On a small quadcopter the battery is unplugged by hand, often roughly. This part holds the fixed half of the connector to the plastic hub, against a 15 N pull toward the front.

Use the connector's axis as datum, with lengths counted rearward from the middle of the hub's pocket.

- Socket: nylon, 4.2 mm wide, 7.2 high, 18 long, front face at -1.2. The hub has a stop behind it, so it needs holding only toward the front.
- Plug: enters from the front, section 2.8 x 5.8 mm.
- Hub: a pocket 3.0 mm wide and 4.2 long, centred 3.2 mm inboard of the axis. Its floor is 7.6 mm below the axis and its rim 5.2 mm below. A 1.4 mm hole runs down through the floor, which is 2.9 mm thick and can be reached from below.

The part must come off again for repairs. 5,000 a year.

The pull goes from the socket into this part and down to the pocket, so I make a closed frame on a foot, moulded in PA6.

The frame is 7.8 mm wide, 10 mm high and 4 mm long. Its room is 0.04 mm smaller than the socket each way, so the socket stays put during assembly. In front a lip 0.8 mm thick overlaps the socket's edge by 0.55 mm all round. It leaves a window of 3.1 x 6.1 mm for the plug. Spread over the lip's roots, 15 N is under 1 MPa of shear.

The foot is 2.8 x 4 mm and fills the pocket with 0.1 mm of play a side. At the pocket's rim it bends with 15 x 5.2 = 78 N·mm, about 10 MPa, and twists with 15 x 3.2 = 48 N·mm, about 7 MPa.

A 1.2 x 6 mm tapping screw from below holds it and bites 3.1 mm deep in a 0.95 mm pilot. The side wall above the foot is 2.5 mm thick, the other 1.1 mm.

The part in build123d (millimetres):

```python
"""Connector holder. A frame round the power socket, on a foot; its front lip keeps the socket when the plug is pulled. It parts at y = 0."""

from build123d import *

LEAD_IN = 0.3
CROSS_SCREW_LENGTH = 6
CROSS_PILOT = 0.95
HUB_Z = 27
RCY_WIDTH = 4.2
RCY_HEIGHT = 7.2
RCY_AT = (23, -6.2, 37.5)
CLIP_LENGTH, CLIP_X, CLIP_HEIGHT = 4, (-4.6, 3.2), 10
CLIP_LIP = 0.55
RCY_FRONT = -1.2
FOOT_WIDTH = 2.8
FOOT_DEPTH = 2.6
FOOT_X, FOOT_Z, FOOT_SCREW_Z = CLIP_X[0] + FOOT_WIDTH / 2, -CLIP_HEIGHT / 2 - FOOT_DEPTH, HUB_Z - RCY_AT[2]
UP = (Align.CENTER, Align.CENTER, Align.MIN)


def foot_pilot():
    """The pilot hole in the connector holder's foot."""
    with BuildPart() as pilot:
        with Locations((FOOT_X, 0, FOOT_SCREW_Z)):
            Cylinder(CROSS_PILOT / 2, CROSS_SCREW_LENGTH + 0.55, align=UP)
    return pilot.part


(x0, x1), top, heel = CLIP_X, CLIP_HEIGHT / 2, CLIP_X[0] + FOOT_WIDTH
with BuildPart() as holder:
    with BuildSketch(Plane.XZ) as frame:
        Polygon((x0, FOOT_Z + LEAD_IN), (x0 + LEAD_IN, FOOT_Z), (heel - LEAD_IN, FOOT_Z), (heel, FOOT_Z + LEAD_IN), (heel, -top), (x1, -top), (x1, top), (x0, top), align=None)
        fillet([v for v in frame.vertices() if v.X > x1 - 0.1 or v.Y > top - 0.1], 0.4)
        Rectangle(RCY_WIDTH - 2 * CLIP_LIP, RCY_HEIGHT - 2 * CLIP_LIP, mode=Mode.SUBTRACT)
    extrude(amount=CLIP_LENGTH / 2, both=True)
    with Locations((0, RCY_FRONT, 0)):
        Box(RCY_WIDTH - 0.04, CLIP_LENGTH, RCY_HEIGHT - 0.04, align=(Align.CENTER, Align.MIN, Align.CENTER), mode=Mode.SUBTRACT)
    add(foot_pilot(), mode=Mode.SUBTRACT)

result = holder.part
```
